This piece carries the coil of a board-mounted transformer, centres it on the core and holds the pins. Measure from the post's axis and the board's face, z up.

- Core: post 13.5 mm; window 27.5 mm in diameter, z 5.05 to 16.55. Its backs are 22 mm wide in x and narrow to a waist through (5.6, 2.6), (7, 3.6) and (9.9, 9.5), mirrored. Taped underside at z 0.3.
- Coil: 8.5 mm wide, 4.4 mm deep; leads leave downward.
- Pins, 0.8 mm round: x 15.25 at y ±3.81, ±13.97 and a short one at 8.89; x -15.25 at y ±3.81, ±8.89. Tops at z 4.
- Loads: 50 N down on the core, 10 N pull on a pin, solder dipping beside the pins.
- Service to 125 °C.

We need 300,000 a year.

Solder heat beside the pins points to a thermoset, so I mould it in phenolic, round the pins. Each pin sits 1.8 mm deep in a 2.4 mm boss and the rail above it; a 10 N pull gives about 2.2 MPa of shear.

The bore is 14 mm at the top and widens downward for draft. The tube is 16.5 mm outside, which leaves a wall of 1.1 to 1.25 mm. Flanges of 26.7 mm give 5.1 mm of depth for the 4.4 mm coil. They measure 11.2 mm overall in the 11.5 mm window. Two side slides form the channel, so it opens from 8.5 to 8.8 mm.

Webs through the core's waist carry both rails. With 2 mm ribs on the top flange they keep the core from turning, at about 0.35 mm clearance. Slots 4 mm wide let leads down. Four feet, 1.1 mm across at the tip, take 12.5 N each, or 13 MPa.

The model, in CadQuery:

```python
"""Bobbin. Here z = 0 is at the long pins' lower tips, 3.8 below the board's face, so take 3.8 off for the brief's z."""

import math
import cadquery as cq

HALF_HEIGHT = 10.3
CORE_Z = 4.3
WINDOW_HEIGHT = 11.5
BACK = HALF_HEIGHT - WINDOW_HEIGHT / 2
BORE_D, TUBE_D, FLANGE_D = 14, 16.5, 26.7  # fits the PQ32/20 post and window
FLANGE, CHANNEL, CHANNEL_DRAFT = 1.2, 8.8, 0.15  # walls that phenolic fills; the channel narrows toward the slides' parting
NOTCH_X, NOTCH_WIDTH, NOTCH_DEPTH = 8.9, 2.2, 5  # the 90 degree notches in the top flange
KEY, KEY_HEIGHT = [(7.4, 3.6), (8.5, 3.1), (10.8, 7.6), (9.7, 8.1)], 2  # ribs that hold the upper core's waist
WEB = [(6, 2.4), (7.3, 3.4), (10.1, 8.9)]  # carries the rail, and holds the lower core's waist
RAIL_IN, RAIL_OUT, RAIL_LENGTH, RAIL_THICKNESS, RAIL_TOP = 11.3, 17, 32, 2.2, 9
RAIL_CORNER, RAIL_EDGE = 0.5, 0.3
SLOT_WIDTH, LEAD_NOTCH, LEAD_NOTCH_DEPTH = 4, 1.4, 2
RIB_OUT, RIB_Z = 12.9, 5.2
FOOT_D, FOOT_X, FOOT_Y, SEAT_Z = 1.3, 12, 14, 3.8  # the feet sit on the circuit board under the rails' ribs
BOSS_D, BOSS_Z = 2.4, 6  # round each pin
DRAFT, BORE_DRAFT = 1, 0.14  # degrees on the rails, mm a side in the bore
FLANGE_Z = CORE_Z + BACK
SPOOL_HEIGHT = CHANNEL + 2 * FLANGE
SPOOL_TOP = FLANGE_Z + SPOOL_HEIGHT
RAIL_Z = RAIL_TOP - RAIL_THICKNESS
ROW_SPACING, PITCH, MIDDLE_PITCH = 30.5, 5.08, 7.62
PIN_D, PIN_LENGTH, PIN_POINT = 0.8, 7.8, 0.15  # the knurled end is moulded into the rail
ROW_X = ROW_SPACING / 2
INNER_Y, MIDDLE_Y, OUTER_Y = (MIDDLE_PITCH / 2 + k * PITCH for k in range(3))
INNER_NOTCH_Y, OUTER_NOTCH_Y = INNER_Y + PITCH / 2, MIDDLE_Y + PITCH / 2
AUXILIARY_PINS = [(ROW_X, -OUTER_Y), (ROW_X, -INNER_Y)]
PRIMARY_PINS = [(ROW_X, INNER_Y), (ROW_X, OUTER_Y)]
SECONDARY_PINS = [(-ROW_X, side * y) for side in (1, -1) for y in (INNER_Y, MIDDLE_Y)]  # two pairs
PINS = AUXILIARY_PINS + PRIMARY_PINS + SECONDARY_PINS
LOOP_END = 4.1
TIE_PIN = (ROW_X, MIDDLE_Y)  # joins the two primary sections, and ends with their turns, short of the board
GROOVES = [(6.9, -INNER_NOTCH_Y, 1.2), (10.2, 7.6, 2.6)]  # in the bottom flange for the two finish leads: root x, y and width
GROOVE_FLARE = 2  # degrees of draft for the slide


def both_sides(points):
    """An outline from its points on the +y side and their mirror images."""
    return [*reversed(points), *[(x, -y) for x, y in points]]


def make_rail():
    """The bobbin's pin rail on the +x side, with its web, rib and feet."""
    top = cq.Plane(origin=(0, 0, RAIL_TOP), xDir=(1, 0, 0), normal=(0, 0, -1))
    height = RAIL_TOP - RIB_Z
    slot_y = SLOT_WIDTH / 2

    # one half of the bar, with its lead notches
    outline = [(RAIL_IN, slot_y), (RAIL_OUT, slot_y)]
    for y in (INNER_NOTCH_Y, OUTER_NOTCH_Y):
        low, high = y - LEAD_NOTCH / 2, y + LEAD_NOTCH / 2
        root = RAIL_OUT - LEAD_NOTCH_DEPTH
        outline += [(RAIL_OUT, low), (root, low), (root, high), (RAIL_OUT, high)]
    outline += [(RAIL_OUT, RAIL_LENGTH / 2), (RAIL_IN, RAIL_LENGTH / 2)]
    plan = cq.Sketch().polygon([*outline, outline[0]]).vertices("not <X").fillet(RAIL_CORNER)
    bar = cq.Workplane(top).placeSketch(plan).extrude(height, taper=DRAFT)

    # the web's arm beside the slot, and its root across the slot's end
    (x0, y0), (x1, y1), (x2, y2) = WEB
    arm_x = x1 - (y1 - slot_y) * (x2 - x1) / (y2 - y1)
    arm = (
        cq.Workplane(top)
        .polyline([(arm_x, slot_y), (RAIL_IN + 1, slot_y), (RAIL_IN + 1, y2), (x2, y2)])
        .close()
        .extrude(height, taper=DRAFT)
    )
    slot_x = TUBE_D / 2
    root_y = y0 + (slot_x - x0) * (y1 - y0) / (x1 - x0)
    web_root = (
        cq.Workplane(top)
        .polyline(both_sides([(x0, y0), (slot_x, root_y)]))
        .close()
        .extrude(height, taper=DRAFT)
    )
    rail = bar.union(arm).mirror("XZ", union=True).union(web_root)
    rail = rail.edges(">Z").filter(lambda e: e.Center().x > RAIL_IN + RAIL_EDGE).fillet(RAIL_EDGE)

    # the underside is cut back outside the rib
    lean = (RAIL_Z - RIB_Z) * math.tan(math.radians(2 * DRAFT))
    underside = (
        cq.Workplane("XZ")
        .polyline([(RIB_OUT, RIB_Z), (RIB_OUT + RAIL_OUT, RIB_Z), (RIB_OUT + RAIL_OUT, RAIL_Z), (RIB_OUT + lean, RAIL_Z)])
        .close()
        .extrude(RAIL_LENGTH, both=True)
    )
    rail = rail.cut(underside)
    rail = rail.edges("<Z").edges(">X").fillet(RAIL_CORNER)
    for side in (1, -1):
        foot = cq.Solid.makeCone(
            FOOT_D / 2 - 0.1, FOOT_D / 2, RIB_Z - SEAT_Z, pnt=cq.Vector(FOOT_X, side * FOOT_Y, SEAT_Z)
        )
        rail = rail.union(cq.Workplane(obj=foot))
    return rail


def make_pin(length=PIN_LENGTH):
    return cq.Workplane("XY").circle(PIN_D / 2).extrude(length).edges("%CIRCLE").chamfer(PIN_POINT)


def make_tie_pin():
    return make_pin(PIN_LENGTH - LOOP_END)


def placed_pins():
    return [*[make_pin().translate((x, y, 0)) for x, y in PINS], make_tie_pin().translate((*TIE_PIN, LOOP_END))]


def make_groove(x, y, width):
    """A cutter for the bottom flange that flares outward from its root."""
    flare = FLANGE_D / 2 * math.tan(math.radians(GROOVE_FLARE))
    return (
        cq.Workplane("XY", origin=(x, y, FLANGE_Z))
        .polyline(both_sides([(0, width / 2), (FLANGE_D / 2, width / 2 + flare)]))
        .close()
        .extrude(2 * FLANGE)
    )


bobbin = cq.Workplane("XY", origin=(0, 0, FLANGE_Z)).circle(FLANGE_D / 2).extrude(SPOOL_HEIGHT)

# winding channel
middle, edge = CHANNEL / 2 - CHANNEL_DRAFT, CHANNEL / 2 + CHANNEL_DRAFT
channel = (
    cq.Workplane("XZ", origin=(0, 0, FLANGE_Z + SPOOL_HEIGHT / 2))
    .polyline(both_sides([(-FLANGE_D, edge), (0, middle), (FLANGE_D, edge)]))
    .close()
    .extrude(FLANGE_D, both=True)
)
bobbin = bobbin.cut(channel)

# notches in the top flange
notch = (
    cq.Workplane("XY", origin=(NOTCH_X, 0, SPOOL_TOP))
    .polyline(both_sides([(0, NOTCH_WIDTH / 2), (NOTCH_DEPTH, NOTCH_WIDTH / 2 + NOTCH_DEPTH)]))
    .close()
    .extrude(-2 * FLANGE)
)
bobbin = bobbin.cut(notch).cut(notch.rotate((0, 0, 0), (0, 0, 1), 180))

key = cq.Workplane("XY", origin=(0, 0, SPOOL_TOP)).polyline(KEY).close().extrude(KEY_HEIGHT, taper=DRAFT)
bobbin = bobbin.union(key.mirror("XZ", union=True).mirror("YZ", union=True))

# lead slots and grooves in the bottom flange
slot = make_groove(TUBE_D / 2, 0, SLOT_WIDTH)
bobbin = bobbin.cut(slot).cut(slot.rotate((0, 0, 0), (0, 0, 1), 180))
for x, y, width in GROOVES:
    bobbin = bobbin.cut(make_groove(x, y, width))

rail = make_rail()
bobbin = bobbin.union(rail).union(rail.rotate((0, 0, 0), (0, 0, 1), 180))

tube = cq.Workplane("XY", origin=(0, 0, FLANGE_Z)).circle(TUBE_D / 2).extrude(SPOOL_HEIGHT)
bore = cq.Solid.makeCone(BORE_D / 2 + BORE_DRAFT, BORE_D / 2, SPOOL_TOP - RIB_Z, pnt=cq.Vector(0, 0, RIB_Z))
bobbin = bobbin.union(tube).cut(cq.Workplane(obj=bore))

bosses = (
    cq.Workplane("XY", origin=(0, 0, BOSS_Z))
    .pushPoints([*PINS, TIE_PIN])
    .circle(BOSS_D / 2)
    .extrude(RAIL_Z - BOSS_Z)
)
bobbin = bobbin.union(bosses)
for pin in placed_pins():
    bobbin = bobbin.cut(pin)

result = bobbin
```
